- Purpose: shortens the upward travel of a spring strut on a tracked vehicle.
- It sits on the damper's 8 mm rod, between a rubber buffer (22 mm across, 6 mm thick) and the flat underside of the rod's end eye, 24 mm across.
- At ride height there are 36 mm between the damper's top and that eye. The strut may shorten by only 21 mm before the buffer touches.
- A coil spring with a 25 mm bore surrounds it and mustn't be rubbed.
- Worst load: 3 kN along the rod, the laden vehicle's weight on one strut.
- Mud and water reach it.
- Four per vehicle, 48 a year.

The length follows from the travel: 36 - 6 - 21 = 9 mm. Everything else is about sitting quietly on a polished rod. Acetal doesn't scratch the rod, doesn't rust and takes up hardly any water, so I turn the ring from acetal bar. A mould would not pay for 48 a year.

The outside is 22 mm, the same as the buffer, so the rubber is backed over nearly its whole face. That leaves 1.5 mm to the spring all round. The bore is 8.2 mm, which slides on by hand.

Under 3 kN the 280 mm² of each end face carry 11 MPa, a small part of what acetal bears. The outer and inner edges are broken by 0.5 mm, so that they don't cut the buffer.

CAD program (CadQuery, mm):

```python
"""Travel spacer."""

import cadquery as cq

LEAD_IN = 0.5
ROD_D = 8
BUFFER_D = 22
TRAVEL_SPACER_L = 9


spacer = (
    cq.Workplane("XY")
    .circle(BUFFER_D / 2)
    .circle((ROD_D + 0.2) / 2)
    .extrude(TRAVEL_SPACER_L)
    .edges("%CIRCLE")
    .chamfer(LEAD_IN)
)

result = spacer
```
